Two of these join a plastic control panel to its pivots, 2,000 a year. The panel swings 90 degrees and should stay where it is left, so each pivot is kept tight.

Put the datum on the panel's underside, straight above the point where the pivot axis meets the face of a fibre friction washer, 12 across and 1 thick. Your part bears on that face. An M4 pivot screw comes through the washer from the far side, is set to 1.5 kN, and must turn with your part without loosening. The panel's flat underside is 9 mm above the axis and parallel to it. An M4 panel screw crosses it 15 mm from the washer face.

A push on the open panel can load the pivot sideways with 1.5 kN. Live metal starts 17.5 mm to one side of the axis, 9 mm below it, and needs 9.5 mm of air.

Two flat faces at right angles, one on the washer and one under the panel, make a small angle. It is milled from C45 steel bar, tapped, hardened and zinc plated.

The upright is tapped M4, so the screw turns with the bracket and not in it. Two millimetres give just under three threads, which is why I harden the steel and leave room for a locking nut behind. The nut also keeps the setting when the panel swings.

The leg under the panel is 24 long, with a 4.3 hole 15 from the washer face. That leaves 9 mm of metal beyond the screw's centre.

The width is 15, so the 12 mm washer is covered with 1.5 to spare on each side; toward the panel, the rounding of the outside corner starts 4 from the axis and leaves the last 2 mm of the washer's rim free. The edge then stays 10 mm from the live metal sideways. The upright ends 6 below the axis, level with the washer's rim.

The push on the open panel sets the leg's thickness. It pulls the upright off the panel with 1.5 kN, 14 mm from the panel screw: 21 N·m. The tight pivot holds back 6 of these (1.5 kN at 4 mm), and in a leg of 2 mm the other 15 would put 2,100 MPa on the 10.7 x 2 mm of steel beside the hole, twice what hardened C45 bears. So the leg is 4 thick, where even the full 21 N·m give only 740 MPa. That means milling the bracket from bar, with the upright 2 thick and an inside corner of 0.5, and hardening it to 32 to 36 HRC. I round the outside corner to 5, because the pivot's 6 N·m put 600 MPa on the 15 x 2 mm upright, and a sharp corner, bearing 6 mm from the axis, would make that 750 (1.5 kN at the 5 mm from the axis to the leg).

The locking nut clears the leg by 0.9. I ask the panel's designer for a panel screw 20 long and of class 8.8, with a full-height nut: the leg pries on it with up to 3.8 kN (1.5 kN x 23 / 9), and a common 4.8 screw breaks at 3.7.

The model, in build123d:

```python
"""Pivot bracket.

The origin is on the panel's underside, in the plane of the washer face, 9 above the pivot axis; z points down, away from the panel.
"""

from build123d import *

PIVOT_DROP = 9
LEAF_T, LEAF_R, LEAF_W, LEAF_L, LEAF_H, LEAF_HOLE = 2, 0.5, 15, 24, 15, 15
LEG_T, HEEL_R = 4, 5  # a push on the open panel bends the leg; the heel is the outside corner
CORNER = (Align.MIN, Align.MIN)

with BuildPart() as leaf:
    with BuildSketch(Plane.XZ) as section:
        Rectangle(LEAF_L, LEAF_H, align=CORNER)
        fillet(section.vertices().sort_by_distance((0, 0, 0))[0], HEEL_R)
        with Locations((LEAF_T, LEG_T)):
            RectangleRounded(2 * LEAF_L, 2 * LEAF_H, LEAF_R, align=CORNER, mode=Mode.SUBTRACT)
    extrude(amount=LEAF_W / 2, both=True)
    with Locations((LEAF_HOLE, 0)):
        Hole(4.3 / 2)
    with Locations(Pos(Z=PIVOT_DROP) * Rot(Y=90)):
        Hole(2)  # M4

result = leaf.part
```
